One of these sits on the front end of each wound tooth in a small motor's stator. It keeps the wire off the iron and holds the coil's end in shape.

- Datum: the iron's end face, and the motor's axis.
- Tooth: 4.8 mm wide, with its slot from 17.8 to 24.9 mm from the axis; one segment spans 30°.
- In the outer 2.5 mm of the iron the tooth is only 3.1 mm wide, right to the bore, and the slot's back lies at 25.75 mm, out to 5.15 mm each side of the tooth's middle.
- Coil: 58 turns of 0.5 mm wire, 6.6 mm along the tooth, built up to 3.2 mm at the outer end and 1.7 mm at the inner end.
- Slot liners: 0.2 mm PET film between coil and iron on both sides of the tooth, laid over the skirts. They stand 3 mm out of the iron, but only 0.4 mm on the tooth's flanks, where the wire turns.
- Room: 5.0 mm in front of the iron; a rotor of 16.5 mm radius turns inside.
- 220 V motor; wire up to 130 °C.
- 600,000 a year.

With 600,000 a year and a hot winding, this is a moulding in flame-retardant PBT-GF30. It opens straight along the motor's axis, without slides.

The wire turns over a crown 1.2 mm high, rounded 0.8 mm at both edges so that the enamel isn't bent over a corner. The crown runs 0.1 mm into the cheek at each end: the cheeks' 0.5° draft leans them away from it, and a crown that only met them would leave a slit, 0.01 mm wide at its top, which no mould can form. The cheeks stop the turns from sliding off. The outer one is 4.7 mm high, because crown and coil reach 1.2 + 3.2 = 4.4 mm there. The inner one needs only 3.4 mm for 2.9 mm of crown and coil. Both stay inside the 5 mm of room.

Skirts 0.8 mm thick reach 2.3 mm into the recess in the iron. They finish flush with the full-width tooth behind, to within 0.02 mm, so they lengthen the path from wire to iron without taking room from the coil. Straight skirts would drag in the mould, so each face has 0.5° of draft. That thins the tips by 0.02 mm a side, to 0.76 mm.

The model, in CadQuery:

```python
"""Front insulator."""

from math import asin, cos, degrees, radians, sin, sqrt, tan
import cadquery as cq

PIN_DRAFT = 0.5
PUNCH_R = 0.25
FRAME = 60
SLOTS = 12
SLOT_PITCH = 360 / SLOTS
TOOTH_W = 4.8
SHOE_AT = 17.8
YOKE_AT = 24.9
SKIRT_L, SKIRT_T, SKIRT_REACH, INSULATOR_PLAY, INSULATOR_BORE, CROWN_H, CROWN_R = 2.3, 0.8, 2.7, 0.05, 34, 1.2, 0.8
INNER_CHEEK_H = 3.4
OUTER_CHEEK_H = 4.7
CHEEK_T = 1
CHEEK_BEVEL = 2.5
CROWN_ROOT = 0.1


def polar(radius, angle):
    return radius * cos(radians(angle)), radius * sin(radians(angle))


def below_middle(along_tooth, gap):
    """The point that lies a gap short of the slot's middle plane."""
    half = radians(SLOT_PITCH / 2)
    return along_tooth, along_tooth * tan(half) - gap / cos(half)


def mirrored(point):
    """The same point on the other side of the tooth."""
    return point[0], -point[1]


bore_r = INSULATOR_BORE / 2
bore_angle = SLOT_PITCH / 2 - degrees(asin(INSULATOR_PLAY / bore_r))
bore_corner = polar(bore_r, bore_angle)
shoe_corner = below_middle(SHOE_AT, INSULATOR_PLAY)
yoke_corner = below_middle(YOKE_AT, INSULATOR_PLAY)
back_corner = below_middle(YOKE_AT + CHEEK_T, INSULATOR_PLAY)

# The crown that the wire turns over; it runs into the cheeks, as their draft leans them away from it
crown = (
    cq.Workplane("YZ", origin=(SHOE_AT - CROWN_ROOT, 0, 0))
    .center(0, CROWN_H / 2)
    .rect(TOOTH_W, CROWN_H)
    .extrude(YOKE_AT - SHOE_AT + 2 * CROWN_ROOT)
    .edges("|X and >Z")
    .fillet(CROWN_R)
)

# The cheeks hold the coil in; the outer one is bevelled at its upper corners
bevel_top = below_middle(YOKE_AT, 0)[1] - CHEEK_BEVEL
bevel_foot = bevel_top + OUTER_CHEEK_H
bevels = (
    cq.Workplane("YZ")
    .polyline([(-bevel_foot, 0), (bevel_foot, 0), (bevel_top, OUTER_CHEEK_H), (-bevel_top, OUTER_CHEEK_H)])
    .close()
    .extrude(FRAME)
)
outer_cheek = (
    cq.Workplane("XY")
    .polyline([mirrored(yoke_corner), mirrored(back_corner), back_corner, yoke_corner])
    .close()
    .extrude(OUTER_CHEEK_H, taper=PIN_DRAFT)
    .intersect(bevels)
)
inner_cheek = (
    cq.Workplane("XY")
    .moveTo(*bore_corner)
    .threePointArc((bore_r, 0), mirrored(bore_corner))
    .lineTo(*mirrored(shoe_corner))
    .lineTo(*shoe_corner)
    .close()
    .extrude(INNER_CHEEK_H, taper=PIN_DRAFT)
)

# The skirts straddle the end sheets, flush at their roots with the slots of the other sheets
skirt_in = TOOTH_W / 2 - SKIRT_T
skirt_out = TOOTH_W / 2 + SKIRT_REACH
skirt_end = YOKE_AT + SKIRT_T
skirt_angle = degrees(asin(skirt_in / bore_r))
skirt_root = (
    cq.Workplane("XY")
    .moveTo(*shoe_corner)
    .lineTo(*bore_corner)
    .threePointArc(polar(bore_r, (bore_angle + skirt_angle) / 2), (sqrt(bore_r**2 - skirt_in**2), skirt_in))
    .lineTo(skirt_end - PUNCH_R, skirt_in)
    .tangentArcPoint((PUNCH_R, PUNCH_R))
    .lineTo(skirt_end, skirt_out - PUNCH_R)
    .tangentArcPoint((-PUNCH_R, PUNCH_R))
    .lineTo(YOKE_AT, skirt_out)
    .lineTo(YOKE_AT, TOOTH_W / 2)
    .lineTo(SHOE_AT, TOOTH_W / 2)
    .close()
    .val()
)
skirt_tip = skirt_root.offset2D(-SKIRT_L * tan(radians(PIN_DRAFT)), "intersection")[0]
skirt = cq.Workplane(obj=cq.Solid.makeLoft([skirt_root, skirt_tip.translate(cq.Vector(0, 0, -SKIRT_L))], True))

result = (
    crown.union(outer_cheek)
    .union(inner_cheek)
    .union(skirt)
    .union(skirt.mirror("XZ"))
)
```
